You close the back of a square motor and carry its rear bearing. Count along the shaft from the encoder cover's joint (0) to the stator's face (17); x and y as seen from the stator, y up.

- Stator: 85 square, corners fluted 14.5, bore 50. M3 ties at (25, 38.5) and quarter turns, 1 kN each, tips at 3.5.
- Bearing 40 x 12 from 6 to 18, spring from 3 to 6: 75 N across, 104 N along. A 12 mm shaft passes.
- Winding: bore 52.6; octagon 74 across flats to 8.5 deep, then 74 round to 12.3 deep; plus 3 mm bosses at (±18.3, -36.9), 1.2 deep. Its plug, 16 wide, passes out at y 27 to 37.
- Cover: room 77.6 across; M3 screws at (-25, 38.5) and quarter turns.
- Encoder board: 73 across, bore 18, seat at -3, M2.5 screws at radius 30, every 120° from +x.
- Cable hood: 34 wide, seat at y 42.5; M2.5 screws at x ±13, pegs of 2.4 at ±6, all at 10.5.

80 °C; 20,000 a year.

The brief asks for one piece that centres a bearing on the stator's bore and gives seats to a cover, a board and a hood. At 20,000 a year I die-cast it in A380 and machine the fits, joint faces and screw holes.

The bearing seat (40.01) and a 49.97 spigot, 1.5 long, are turned from the same side in one chucking, so the bearing follows the bore. Behind them is a floor 3.4 mm thick, on which the spring stands. Round the hub the winding gets a room 14 deep, with 2.5° of draft.

The tie holes are clear for 8 mm and tapped beyond, which leaves 5.5 mm of M3 engaged. The cover's threads are blind, 7 deep.

A 77.2 lip centres the cover. The board sits on three posts and a hub 3 high, with a 17.7 pilot. An 18.5 wide window lets plug and leads out. Two ribs thicken the top wall to about 5 mm under the hood's screws.

CAD program (FreeCAD, mm):

```python
"""Rear end bell. z = 0 is the seam with the cover."""

import FreeCAD as App
import Part
from FreeCAD import Vector
from math import copysign, cos, hypot, radians, sin, tan

FRAME = 85.8  # castings across flats, at their parting lines
STACK_FRAME = 85
FLUTE_DEPTH = 14.5
FLUTE_R, RIDGE_R = 6, 3.5
BELL_L = 17
STACK_L = 84
DRAFT, CORE_DRAFT, SEAT_DRAFT = 1, 2.5, 1.5
STOCK = 0.4  # on cast faces that are machined
WALL = 3
LEAD_IN, ROOT_R = 0.4, 0.6
SEAM_CHAMFER = 0.3  # on both edges of the seam between rear bell and cover
Z_STACK_FRONT = -BELL_L
Z_STACK_REAR = Z_STACK_FRONT - STACK_L
Z_SEAM = Z_STACK_REAR - BELL_L
SCREW_ALONG, SCREW_OUT = 25, 38.5
M3 = 3
M3_CLEAR = 3.4
M25 = 2.5
M3_PITCH = 0.5
TIE_COUNTERBORE, COVER_TAP, TAP_RUNOUT = 8, 7, 2
ROOM_R = 38.8
ROOM_CORNERS = ((ROOM_R, 20), (31, 23.9))
ROOM_DEPTH = 9.1  # the coil ends stand in this part
DEEP_ROOM_D = 75.5
HUB_D, SPIGOT_L, SPIGOT_PLAY = 51, 1.5, 0.03
LIP_D, LIP_BORE, LIP_H = 77.2, 72.5, 1.5  # centres the cover
WINDOW_W = 18.5
WINDOW_FOOT = 26.5
WINDOW_R = 1.5
WINDOW_IN_BELL = 7
PAD_W, PAD_FOOT = 6, 37.4  # metal under the hood's screws
BEARING_D = 40
SEAT_D, SEAT_RELIEF_D, SEAT_RELIEF = BEARING_D + 0.01, 32.8, 0.5  # H7
BORE = 50
BOARD_T = 1.6
TAIL_HOLE_D = 14
POST_H, POST_D, POST_CIRCLE, POST_ANGLES = 3, 6.5, 30, (0, 120, 240)
BOARD_PILOT_D = 17.7
BOARD_SEAT_D = 21
HOOD_SIZE = 34
HOOD_SCREW_X = 8
HOOD_SCREW_Y = 13
Z_HOOD = Z_SEAM + 2.5
HOOD_SEAT_W, HOOD_SEAT_Y = HOOD_SIZE + 0.4, STACK_FRAME / 2
SADDLE_PEG_Y = 6
SADDLE_HOLE = 2.5


def turned(point, degrees):
    a = radians(degrees)
    return point[0] * cos(a) - point[1] * sin(a), point[0] * sin(a) + point[1] * cos(a)


def all_round(points, count=4):
    return [turned(p, k * 360 / count) for k in range(count) for p in points]


def outline(corners, z=0, inset=0):
    """A closed wire at z round counterclockwise corners (x, y[, radius]), its sides moved inward by inset."""
    corners = [(*corner, 0)[:3] for corner in corners]
    points = [Vector(x, y, z) for x, y, r in corners]
    bends = []
    for k, (x, y, r) in enumerate(corners):
        p = points[k]
        a = (p - points[k - 1]).normalize()
        b = (points[(k + 1) % len(points)] - p).normalize()
        both, turn, spread = a + b, a.cross(b).z, 1 + a.dot(b)
        p = p + Vector(-both.y, both.x, 0) * (inset / spread)
        if r:
            r -= copysign(inset, turn)
        t = r * abs(turn) / spread
        bends.append((p - a * t, p + (b - a).normalize() * (hypot(r, t) - r), p + b * t))
    edges = []
    for k, (start, middle, end) in enumerate(bends):
        edges.append(Part.LineSegment(bends[k - 1][2], start).toShape())
        if (end - start).Length > 1e-6:
            edges.append(Part.Arc(start, middle, end).toShape())
    return Part.Wire(edges)


def drafted(corners, z0, z1, draft):
    """A solid that has the given outline at z0 and narrows toward z1."""
    inset = abs(z1 - z0) * tan(radians(draft))
    return Part.makeLoft([outline(corners, z0), outline(corners, z1, inset)], True, True)


def revolved(corners):
    """A solid of revolution about z; the corners are (radius, z[, fillet])."""
    section = Part.Face(outline(corners)).rotated(Vector(0, 0, 0), Vector(1, 0, 0), 90)
    return section.revolve(Vector(0, 0, 0), Vector(0, 0, 1), 360)


def rounded_rectangle(x, y, width, height, r):
    w, h = width / 2, height / 2
    return [(x - w, y - h, r), (x + w, y - h, r), (x + w, y + h, r), (x - w, y + h, r)]


TIE_HOLES = all_round([(SCREW_ALONG, SCREW_OUT)])
COVER_HOLES = all_round([(-SCREW_ALONG, SCREW_OUT)])
POSTS = [turned((POST_CIRCLE, 0), a) for a in POST_ANGLES]
HOOD_SCREW_IN_BELL = Z_HOOD + HOOD_SCREW_X - Z_SEAM


def fluted_square(across):
    """The body's section: a square whose corners are fluted to let the mounting bolts pass."""
    grow = (across - STACK_FRAME) / 2
    waist = across - 2 * FLUTE_DEPTH
    points = all_round([(across / 2, waist / 2), (waist / 2, waist / 2), (waist / 2, across / 2)])
    radii = [RIDGE_R + grow, FLUTE_R - grow, RIDGE_R + grow] * 4
    return [(x, y, r) for (x, y), r in zip(points, radii)]


def room_outline():
    points = all_round([*ROOM_CORNERS, *((y, x) for x, y in reversed(ROOM_CORNERS))])
    return [(x, y, 3) for x, y in points]


def coil_room(deep):
    """The room round a bearing hub; its mouth is z = 0 and it reaches up to z = deep."""
    room = drafted(room_outline(), -STOCK, ROOM_DEPTH, CORE_DRAFT)
    end_r = DEEP_ROOM_D / 2 - (deep - ROOM_DEPTH) * tan(radians(CORE_DRAFT))
    deep_room = revolved([(0, ROOM_DEPTH), (DEEP_ROOM_D / 2, ROOM_DEPTH), (end_r, deep, 1.5), (0, deep)])
    return room.fuse(deep_room).removeSplitter()


def bearing_hub():
    """A hub as cast, with its spigot: the stator's face is z = 0 and the bell's wall lies above."""
    deep = BELL_L - WALL
    root = HUB_D / 2 + deep * tan(radians(CORE_DRAFT))
    return revolved([(0, -SPIGOT_L - STOCK), (HUB_D / 2 - 0.1, -SPIGOT_L - STOCK), (root, deep, 1.5),
                     (root + 2, deep), (root + 2, deep + 1), (0, deep + 1)])


def seat_core(hole_d):
    """The core that forms a bearing seat, its relief and the shaft's hole."""
    deep = BELL_L - WALL
    mouth = SEAT_D / 2 - STOCK
    lean = tan(radians(SEAT_DRAFT))
    return revolved([(0, -SPIGOT_L - STOCK), (mouth, -SPIGOT_L - STOCK), (mouth - (deep + SPIGOT_L) * lean, deep - STOCK, 0.6),
                     (SEAT_RELIEF_D / 2 + 0.2, deep - STOCK), (SEAT_RELIEF_D / 2 - 0.2, deep + SEAT_RELIEF),
                     (hole_d / 2 - STOCK, deep + SEAT_RELIEF), (hole_d / 2 - 2 * STOCK, BELL_L + 6), (0, BELL_L + 6)])


def stator_side_cut(hole_d):
    """What the lathe takes off a bell's inner side: stator face, spigot, bearing seat and shaft hole."""
    spigot, seat, deep = (BORE - SPIGOT_PLAY) / 2, SEAT_D / 2, BELL_L - WALL
    return revolved([(0, -3), (FRAME, -3), (FRAME, 0), (spigot, 0), (spigot, LEAD_IN - SPIGOT_L), (spigot - LEAD_IN, -SPIGOT_L),
                     (seat + LEAD_IN, -SPIGOT_L), (seat, LEAD_IN - SPIGOT_L), (seat, deep), (hole_d / 2, deep),
                     (hole_d / 2, BELL_L + 6), (0, BELL_L + 6)])


def screw_pads(foot, length):
    """Two ribs under the top wall that take the hood's screws; they taper from z = 0 to z = length."""
    return [drafted(rounded_rectangle(x, foot + 2, PAD_W + 1, 4, 1.5), 0, length, SEAT_DRAFT)
            for x in (-HOOD_SCREW_Y, HOOD_SCREW_Y)]


def lead_window(foot, length):
    """The window for the leads, from z = 0 to z = length."""
    return drafted(rounded_rectangle(0, foot + 10, WINDOW_W, 20, WINDOW_R), 0, length, CORE_DRAFT)


def hood_seat(z0, z1):
    return Part.makeBox(HOOD_SEAT_W, 2, z1 - z0, Vector(-HOOD_SEAT_W / 2, HOOD_SEAT_Y, z0))


def seam_chamfer():
    """What breaks the outer edge of a joint face at z = 0; the metal lies above."""
    deep = SEAM_CHAMFER + 0.2
    cut = Part.makeBox(2 * FRAME, 2 * FRAME, deep, Vector(-FRAME, -FRAME, 0))
    return cut.cut(drafted(fluted_square(FRAME + 2 * (deep - SEAM_CHAMFER)), deep, 0, 45))


REAR_INNER_SIDE = App.Placement(Vector(0, 0, BELL_L), App.Rotation(Vector(0, 1, 0), 180)).toMatrix()


def rear_bell_room():
    room = coil_room(BELL_L - WALL).transformed(REAR_INNER_SIDE)
    for pad in screw_pads(PAD_FOOT - 0.4, BELL_L - WALL + 2):
        room = room.cut(pad.translated(Vector(0, 0, WALL - 0.5)))
    return room


def rear_bell_window():
    window = lead_window(WINDOW_FOOT, WINDOW_IN_BELL + LIP_H + STOCK)
    return window.translated(Vector(0, 0, -LIP_H - STOCK))


def rear_bell_casting():
    bell = drafted(fluted_square(FRAME), -STOCK, BELL_L + STOCK, DRAFT)
    lip = revolved([(LIP_BORE / 2 - 0.2, 0), (LIP_BORE / 2, -LIP_H), (LIP_D / 2 + STOCK, -LIP_H), (LIP_D / 2 + STOCK + 0.2, 0)])
    pilot = revolved([(0, 0), (0, -POST_H - BOARD_T - STOCK), (BOARD_PILOT_D / 2 + STOCK - 0.1, -POST_H - BOARD_T - STOCK),
                      (BOARD_PILOT_D / 2 + STOCK, -POST_H - STOCK), (BOARD_SEAT_D / 2, -POST_H - STOCK),
                      (BOARD_SEAT_D / 2 + 0.3, -STOCK, ROOT_R), (BOARD_SEAT_D / 2 + 2, -STOCK), (BOARD_SEAT_D / 2 + 2, 0)])
    posts = [Part.makeCone(POST_D / 2, POST_D / 2 + 0.3, POST_H + STOCK, Vector(x, y, -POST_H - STOCK)) for x, y in POSTS]
    bell = bell.multiFuse([lip, pilot, *posts]).removeSplitter()
    bell = bell.cut(rear_bell_room())
    bell = bell.fuse(bearing_hub().transformed(REAR_INNER_SIDE)).removeSplitter()
    bell = bell.cut(seat_core(TAIL_HOLE_D).transformed(REAR_INNER_SIDE))
    return bell.cut(rear_bell_window()).removeSplitter()


def tapped_blind(d, pitch, tapped):
    """A blind tapped hole, from z = 0 down."""
    core, drilled = (d - pitch) / 2, tapped + TAP_RUNOUT
    return revolved([(0, 0), (0, -drilled - core * tan(radians(20))), (core, -drilled), (core, -tapped), (d / 2, -tapped), (d / 2, 0)])


def seat_holes(d, x, z):
    """A pair of holes in the hood's seat."""
    return [Part.makeCylinder(d / 2, 7, Vector(side * x, HOOD_SEAT_Y, z), Vector(0, -1, 0)) for side in (-1, 1)]


bell = rear_bell_casting()
bell = bell.cut(stator_side_cut(TAIL_HOLE_D).transformed(REAR_INNER_SIDE))
lip, pilot, top = LIP_D / 2, BOARD_PILOT_D / 2, -POST_H - BOARD_T
bell = bell.cut(revolved([(FRAME, 0), (lip, 0), (lip, LEAD_IN - LIP_H), (lip - LEAD_IN, -LIP_H), (lip - LEAD_IN, -POST_H), (pilot, -POST_H),
                          (pilot, top + LEAD_IN), (pilot - LEAD_IN, top), (0, top), (0, top - 1), (FRAME, top - 1)]))
bell = bell.cut(seam_chamfer())
bell = bell.cut(hood_seat(-1, BELL_L))

holes = []
for x, y in TIE_HOLES:
    holes.append(Part.makeCylinder(M3 / 2, BELL_L + 1, Vector(x, y, -1)))
    holes.append(Part.makeCylinder(M3_CLEAR / 2, TIE_COUNTERBORE, Vector(x, y, BELL_L - TIE_COUNTERBORE)))
for x, y in COVER_HOLES:
    hole = tapped_blind(M3, M3_PITCH, COVER_TAP).rotated(Vector(0, 0, 0), Vector(1, 0, 0), 180)
    holes.append(hole.translated(Vector(x, y, 0)))
for x, y in POSTS:
    holes.append(Part.makeCylinder(M25 / 2, POST_H + WALL + 1, Vector(x, y, -POST_H)))
holes += seat_holes(M25, HOOD_SCREW_Y, HOOD_SCREW_IN_BELL)
holes += seat_holes(SADDLE_HOLE, SADDLE_PEG_Y, HOOD_SCREW_IN_BELL)
for hole in holes:
    bell = bell.cut(hole)

result = bell.removeSplitter()
Part.show(result)
```
